A receipt printer needs a bed for its paper roll: up to 80 mm across, 80 mm wide and 330 g, dropped in from above and turning as paper is drawn off. Sizes are from the rear (y), the table (z) and the centre (x). The paper runs to a 14 mm platen at y 114, z 116, and a 3.4 x 2.7 mm reflective sensor must see it just before. The steel base lies at z 51.7 with 3.4 mm holes at x ±20, y 28 and 84; its sides stand at x ±47.3, and above z 94 the lid's arms pass at x ±43.5. The lid spring's 1.2 mm wire tail hangs at x 26, y 6, down to z 105, and pushes with up to 30 N. With the lid open, the print head's support (rear face y 124.5, pivot y 128.0, z 99.3) must stop after swinging 5 degrees rearward, pressing up to 15 N at each end beside the 80 mm wide head. Indoor use; 50,000 a year.

The roll should lie and turn without a spindle, so the bed is an open trough of 42 mm radius, 2 mm more than the largest roll. From it a ramp rises at 53 degrees, along the line that taut paper takes from a full roll to the platen. The ramp lies about 0.7 mm clear of that line, so the paper passes close over the sensor's window near the top.

I mould it in ABS with 1.6 mm walls. The 0.6 degrees of draft make the bay 82.2 mm wide at the top and 81 at the bottom, which still leaves 80 mm paper 0.5 mm a side. Outside, the walls reach 42.7 mm from the centre, 0.8 mm short of the lid's arms.

The other jobs sit on the same moulding. A 2.6 mm ledge at the rear has a 2 mm hole for the spring's tail. Two wall ends run forward beside the head and stop its support. Four posts take tapping screws from under the base.

The model, in CadQuery:

```python
"""Cradle."""

from math import asin, atan2, cos, degrees, radians, sin, tan
import cadquery as cq


def polar(centre, r, angle):
    return centre[0] + r * cos(radians(angle)), centre[1] + r * sin(radians(angle))


DRAFT = 0.6
BOSS_D = 6
PILOT = 2.4
CHASSIS_T = 1.5
BASE_Z = 50.2
BAY_W = 81
CRADLE_AT, CRADLE_R, CRADLE_WALL, CRADLE_TOP, RAMP, GUIDE_TOP = (56, 96), 42, 1.6, 110, 53, 107  # the ramp follows the taut paper
RAMP_FOOT = polar(CRADLE_AT, CRADLE_R, 270 + RAMP)
CRADLE_SCREWS = [(x, y) for y in (28, 84) for x in (-20, 20)]
SENSOR = (3.4, 2.7, 1.5)
SENSOR_AT = polar(RAMP_FOOT, 40, RAMP)
ROD_D = 4
EYE_R = 4.2
HINGE, LID_OPEN, STOP_R, STOP_ANGLE = (9, 120), 85, 11, 57
NECK_ANGLE = STOP_ANGLE - LID_OPEN - degrees(asin((EYE_R + ROD_D / 2) / STOP_R))
LIFT_WIRE = 1.2
LIFT_R = 3.2
LIFT_PITCH = 1.3
LIFT_TURNS = 11
LIFT_LEG = 9.5
LIFT_X = 41
LIFT_HEADING = NECK_ANGLE - degrees(atan2(LIFT_R, LIFT_LEG))
LIFT_SWEEP = 360 * LIFT_TURNS + 90 - LIFT_HEADING
LIFT_START = LIFT_X - LIFT_PITCH * LIFT_SWEEP / 360
PLATEN = (114, 116)
PLATEN_D = 14
MODULE = 0.5
IDLER = 43
PLATEN_TEETH = 44
TRAIN = (-50, -40, -50)  # directions from platen to idler, to step gear, to motor
PIVOT = polar(PLATEN, MODULE * (PLATEN_TEETH + IDLER) / 2, TRAIN[0])
HEAD_Y = PLATEN[0] + PLATEN_D / 2
HEAD_T = 3.5
SUPPORT_LOW = 105
HEAD_SWING = 5


def slope(angle):
    return tan(radians(angle))


def block(x, y, z, draft=0):
    """A block between two x, two y and two z; with draft it narrows from the first z to the second."""
    return (
        cq.Workplane("XY", origin=(sum(x) / 2, sum(y) / 2, z[0]))
        .rect(abs(x[1] - x[0]), abs(y[1] - y[0]))
        .extrude(z[1] - z[0], taper=draft)
    )


def posts(spots, d, z, draft=DRAFT):
    """Round posts or pins, d across at the first z, narrowing to the second."""
    return (
        cq.Workplane("XY", origin=(0, 0, z[0]))
        .pushPoints(spots)
        .circle(d / 2)
        .extrude(z[1] - z[0], taper=draft)
    )


def about(middle, size):
    return middle - size / 2, middle + size / 2


ALL = (-250, 250)


def swung(y, z, angle):
    """Where an upright face at y passes the height z, once it has swung back about the pivot rod."""
    return PIVOT[0] + (y - PIVOT[0] - (z - PIVOT[1]) * sin(radians(angle))) / cos(radians(angle))


def trough(grow=0):
    """The paper bay: round the roll, then straight up the ramp to the platen."""
    rear, middle, front = (polar(CRADLE_AT, CRADLE_R + grow, a) for a in (181, 181 + (89 + RAMP) / 2, 270 + RAMP))
    return (
        cq.Workplane("YZ", origin=(-BAY_W, 0, 0))
        .moveTo(*rear)
        .threePointArc(middle, front)
        .lineTo(front[0] + (CRADLE_TOP - front[1]) / slope(RAMP), CRADLE_TOP)
        .lineTo(rear[0] - (CRADLE_TOP - rear[1]) * slope(1), CRADLE_TOP)
        .close()
        .extrude(2 * BAY_W)
        .intersect(block(about(0, BAY_W + 2 * grow + 1.2), ALL, (CRADLE_TOP, BASE_Z), DRAFT))
        .edges()
        .filter(lambda e: e.BoundingBox().zlen > 1)
        .fillet(0.6 + grow)
    )


def platen_room():
    return block(about(0, BAY_W + 1.2), (PLATEN[0], ALL[1]), (CRADLE_TOP, GUIDE_TOP), DRAFT)


foot, wall = BASE_Z + CHASSIS_T, (BAY_W + 1.2 + CRADLE_WALL) / 2
cradle = trough(CRADLE_WALL)
cradle = cradle.union(block(about(0, BAY_W + 4), (HINGE[0] - 5.8, CRADLE_AT[0]), (CRADLE_TOP, CRADLE_TOP - 2.6), DRAFT))  # ledge for the lift spring
for x in (-wall, wall):  # stops for the head support
    cradle = cradle.union(
        block(about(x, CRADLE_WALL), (PLATEN[0] - 2, swung(HEAD_Y + HEAD_T, CRADLE_TOP, HEAD_SWING)), (CRADLE_TOP, SUPPORT_LOW), DRAFT)
    )
cradle = (
    cradle.union(posts(CRADLE_SCREWS, BOSS_D + 0.4, (foot + 20, foot)))
    .cut(posts(CRADLE_SCREWS, PILOT, (foot, foot + 10), 0.5))
    .cut(trough())
    .cut(platen_room())
    .cut(block(about(0, SENSOR[0] + 0.6), about(SENSOR_AT[0] + 0.7, 3.4), (CRADLE_TOP, CRADLE_AT[1]), DRAFT))  # window of the paper sensor
    .cut(posts([(LIFT_START, HINGE[0] - LIFT_R + 0.4)], LIFT_WIRE + 0.8, (CRADLE_TOP, CRADLE_TOP - 3), 0))
)

result = cradle
```
